- Hinge pin for a drive tray's front: one carries the seating handle, an identical one the latch.
- Datum: the underside of the moulded plastic frame, z up.
- Frame: 25.4 mm high, with a 2.05 mm hole right through. At the handle it grips the pin only at z 0 to 2.9 and 22.4 to 25.4. Thin steel sheet covers both ends.
- Handle and latch turn on the pin in 2.2 mm bores.
- Assembly: pushed in from above; must not work loose or turn.
- Worst load: a blocked drive bends the handle's pin with about 370 N·mm (estimate), and it must stay straight.
- 400,000 a year, two per tray.

Bending decides the material. A 2 mm pin has a section modulus of π x 2³ / 32 = 0.785 mm³, so 370 N·mm gives about 470 MPa. Annealed 304 yields at less than half of that. Stainless 420, hardened and tempered to 50 HRC, yields above 1200 MPa.

The pin is cut from annealed wire, pointed and knurled while soft, then hardened and passivated. It needs no grinding: the frame's 2.05 mm holes are the tightest, and wire drawn to 2 mm +0/-0.025 passes them, while the bores of handle and latch have 0.2 mm of play.

It is 24.8 mm long, so both ends stay below the frame's faces and clear of the sheet. The lower end tapers over 0.8 mm to find the holes. The knurl covers only the top 2 mm, with a mean diameter of 2.1 mm. It therefore enters last and bites in the upper lug alone, and the smooth shank passes handle and lower lug freely.

The model, in CadQuery:

```python
"""Pin, point down. Its origin is the middle of its lower end, which sits 0.3 mm above the frame's underside."""

import cadquery as cq

PIN_D = 2
PIN_LENGTH = 24.8
KNURL_D, KNURL_LENGTH = 2.1, 2  # mean diameter: the crests stand at 2.3
PIN_PROFILE = [(0, 0), (PIN_D / 2 - 0.4, 0), (PIN_D / 2, 0.8), (PIN_D / 2, PIN_LENGTH - KNURL_LENGTH - 0.2),
               (KNURL_D / 2, PIN_LENGTH - KNURL_LENGTH), (KNURL_D / 2, PIN_LENGTH - 0.2), (KNURL_D / 2 - 0.2, PIN_LENGTH), (0, PIN_LENGTH)]

result = cq.Workplane("XZ").polyline(PIN_PROFILE).close().revolve(360, (0, 0, 0), (0, 1, 0))
```
